A plate reader's heated chamber needs sides and a roof that carries up to 2 kg of optics. In mm, from the reader's middle (x), front (y) and the bench (z), it stands on a floor at z 22 between end walls at y 28 and 410, screwed at x ±120, y 45 and 340, over mechanisms that reach x -106.9, x 108 and z 114, with 5 of foam over them; a 68 high monochromator (screws x -12 and 99, y 265 and 393) goes on top, under a cover at z 201.5. A supply on a flat plate with proud screw heads hangs outside the left wall, a belt motor sticks out on the right at y 358 to 407, z 39 to 82, and a 66 long row of fibres rises at x -26, y 158 and shifts 2.25 either way, where hands must reach in from the right; 1,000 a year.

The supply's screws sit at y 196.5 and 313.5, z 38 and 115. The deck also takes a cuvette holder (screws at x -18, y 49 and x 18, y 79), a lamp (x 60, y 188 and x 90, y 94.5), a control board (x -100 and -24, y 266 and 399), an air probe (x -41, y 96) and a 25 mm cable bushing (x -88, y 231). An air box hangs under it (x -81, y 45 and 117; x 28, y 96). An 8 mm drain hose runs down past the right wall at x 120.5, y 60, and a screwed cover closes the way in for hands.

Chamber and optics share one footprint, so the chamber's roof is also the optics' deck. A single 2 mm aluminium sheet, laser cut and bent four times, gives roof, two sides and outward flanges for the screws; the ends stay open, as the end walls close them. Before cut-outs it weighs about 345 cm³ x 2.7 = 0.93 kg.

The sides stand 218 mm apart inside, 1 mm clear of the mechanisms on the right. The deck's top is at z = 127. That leaves 11 mm over the mechanisms, 5 of them for foam, and 6.5 mm between monochromator and cover.

The right side is cut away round the motor down through the flange, so the hood can be lowered over it. Ahead of that, a 264 x 75 mm opening lets a hand in. The fibres need 66 + 4.5 = 70.5 mm and get a slot of 80 x 10 mm. Four 7 mm holes on the left swallow the supply's screw heads, so its plate lies flat.

The part in OpenSCAD (millimetres):

```openscad
// Hood.

$fn = 96;
eps = 0.01;

function span(size, middle = 0) = [middle - size / 2, middle + size / 2];

WIDTH = 305;
DEPTH = 414;
SEAM = 26;
SHEET = 2;
BEND_R = 2;
FIT = 0.3;
FOOT_H = 20;
FLOOR = FOOT_H + SHEET;
FRONT = SEAM + SHEET;
BACK = DEPTH - 4;
CHAMBER_X = 109;
FLANGE_X = 126;
DECK = 127;
M3 = 3.4;
CLINCH_M3 = 4.2;  // shank
CLINCH_M5 = 6.4;
PORT_X = -26.5;
CUVETTE_Y = 55;
POCKET = 12.8;
DRAIN_Y = (POCKET - 2) / 2;
HOSE_D = 8;
HOSE_X = 120.5;
NEST_Y = 150;
NEST_W = 86.2;
PLATE_W = 85.48;
AIR_Y = 8;
MOTOR_WAY = [[346.5, DEPTH], [0, 84]];  // cut out of the hood's side
READ_X = PORT_X + (NEST_W - PLATE_W) / 2;
READ_Y = NEST_Y + AIR_Y;
MONO_Y = [-32, 140];
MONO_AT = [54, 265];
SLIT_X = 28;
MONO_BOSSES = [for (x = [-66, 45], y = [0, 128]) [x, y]];
TUBE_L = 36;
LAMP_EARS = [[-22, -9], [8, -102.5]];
BOX_W = 92;
BOX_Y = [81, 248];
VENT_R = 21;
LINING_R = 2;
PROBE_AT = [PORT_X - VENT_R * cos(45), BOX_Y[0] + VENT_R * sin(45)];
HATCH_Y = [52, 316];
HATCH_Z = [36, 111];
HATCH_LAP = [16, 8];
SUPPLY = [159, 97, 30];
SUPPLY_Y = 255;
SUPPLY_Z = 76.5;
SUPPLY_EARS = 12;
BOARD_AT = [-69, 329];
GROMMET_D = 25;
GROMMET_AT = [-88, 231];
FIBRE_SLOT = [80, 10];
HOOD_SCREWS = [for (x = [-120, 120], y = [45, 340]) [x, y]];
BOX_NUTS = [for (n = [[-1, -36], [-1, 36], [1, -15]]) [n[0] * (BOX_W / 2 + 8.5), n[1]]];
ROOF_SCREWS = [for (n = BOX_NUTS) [PORT_X + n[0], BOX_Y[0] - n[1]]];
HOLDER_FEET = [[-18, -6], [18, 24]];
SUPPLY_HOLES = [for (x = [-58.5, 58.5], y = [-38.5, 38.5]) [x, y]];
SUPPLY_STUDS = [for (x = span(SUPPLY[0] + SUPPLY_EARS), y = span(80)) [x, y]];
HATCH_STUDS = [
    for (y = [HATCH_Y[0] - HATCH_LAP[0] / 2, HATCH_Y[1] + HATCH_LAP[0] / 2],
         z = span(60, (HATCH_Z[0] + HATCH_Z[1]) / 2)) [y, z]
];
STUDS = concat(
    [for (p = SUPPLY_STUDS) [-CHAMBER_X, SUPPLY_Y + p[0], SUPPLY_Z + p[1]]],
    [for (p = HATCH_STUDS) [CHAMBER_X, p[0], p[1]]]
);
DECK_SCREWS = concat(
    ROOF_SCREWS,
    [for (p = HOLDER_FEET) [p[0], CUVETTE_Y + p[1]]],
    [for (p = MONO_BOSSES) MONO_AT + p]
);
BOARD_HOLES = [for (x = [-31, 45], y = [-63, 70]) [x, y]];
LAMP_AT = [MONO_AT[0] + SLIT_X, MONO_AT[1] + MONO_Y[0] - TUBE_L];
LEFT = [-1, 0, 0];
UP = [0, 0, 1];

function reverse(list) = [for (i = [len(list) - 1 : -1 : 0]) list[i]];
function both_sides(half) = concat([for (p = half) [-p[0], p[1]]], reverse(half));

function arc(centre, r, from, to, steps = $fn / 4) = [
    for (i = [0 : steps])
        let (a = from + (to - from) * i / steps)
        centre + r * [cos(a), sin(a)]
];

// Half of the bent sheet's line, from flange to deck, at a distance out from its middle.
function skin(out) =
    let (r = BEND_R + SHEET / 2, wall = CHAMBER_X + SHEET / 2)
    concat(
        [[FLANGE_X, FLOOR + SHEET / 2 + out]],
        arc([wall + r, FLOOR + SHEET / 2 + r], r - out, 270, 180),
        arc([wall - r, DECK - SHEET / 2 - r], r + out, 0, 90)
    );

// The section of the bent sheet.
module strip() {
    polygon(concat(both_sides(skin(SHEET / 2)), reverse(both_sides(skin(-SHEET / 2)))));
}

// A box between limits.
module block(x, y, z) {
    translate([x[0], y[0], z[0]])
        cube([x[1] - x[0], y[1] - y[0], z[1] - z[0]]);
}

// Round holes that start at places and run the given way.
module bore(places, way, d, depth) {
    for (p = places)
        translate(p)
            rotate([0, acos(way[2]), atan2(way[1], way[0])])
                translate([0, 0, -eps])
                    cylinder(d = d, h = depth + 2 * eps);
}

// A cutter with a rounded rectangle between limits as its section.
module pad(u, v, radius, depth) {
    translate([0, 0, -eps])
        linear_extrude(depth + 2 * eps)
            offset(r = radius)
                translate([u[0] + radius, v[0] + radius])
                    square([u[1] - u[0] - 2 * radius, v[1] - v[0] - 2 * radius]);
}

module holes(places, d) {
    for (p = places)
        translate(p) circle(d = d);
}

module slot(length, width) {
    hull()
        for (x = span(length - width))
            translate([x, 0]) circle(d = width);
}

module deck_openings() {
    holes(DECK_SCREWS, M3);
    holes([for (p = BOARD_HOLES) BOARD_AT + p], CLINCH_M3);
    holes([for (p = LAMP_EARS) LAMP_AT + p], CLINCH_M3);
    holes([PROBE_AT], CLINCH_M5);
    holes([GROMMET_AT], GROMMET_D);
    translate([READ_X, READ_Y]) slot(FIBRE_SLOT[0], FIBRE_SLOT[1]);
}

module hood() {
    difference() {
        translate([0, BACK - FIT, 0])
            rotate([90, 0, 0])
                linear_extrude(BACK - FRONT - 2 * FIT)
                    strip();

        for (y = [[FRONT, FRONT + 3], [BACK - 3, BACK]])
            block(span(WIDTH), y, [FLOOR - eps, FLOOR + 6]);
        block([CHAMBER_X - eps, WIDTH], MOTOR_WAY[0], MOTOR_WAY[1]);
        translate([CHAMBER_X, 0, 0])
            rotate([90, 0, 90])
                pad(HATCH_Y, HATCH_Z, LINING_R, SHEET);
        translate([0, 0, FLOOR])
            pad([HOSE_X - HOSE_D / 2, WIDTH], span(HOSE_D + 2, CUVETTE_Y + DRAIN_Y), 4, SHEET);
        bore([for (p = HOOD_SCREWS) [p[0], p[1], FLOOR]], UP, CLINCH_M3, SHEET);
        bore([for (p = SUPPLY_HOLES) [-CHAMBER_X, SUPPLY_Y + p[0], SUPPLY_Z + p[1]]],
             LEFT, 7, SHEET);  // room for the heads
        for (place = STUDS)
            bore([place], [sign(place[0]), 0, 0], 3, SHEET);
        translate([0, 0, DECK - SHEET - eps])
            linear_extrude(SHEET + 2 * eps)
                deck_openings();
    }
}

hood();
```
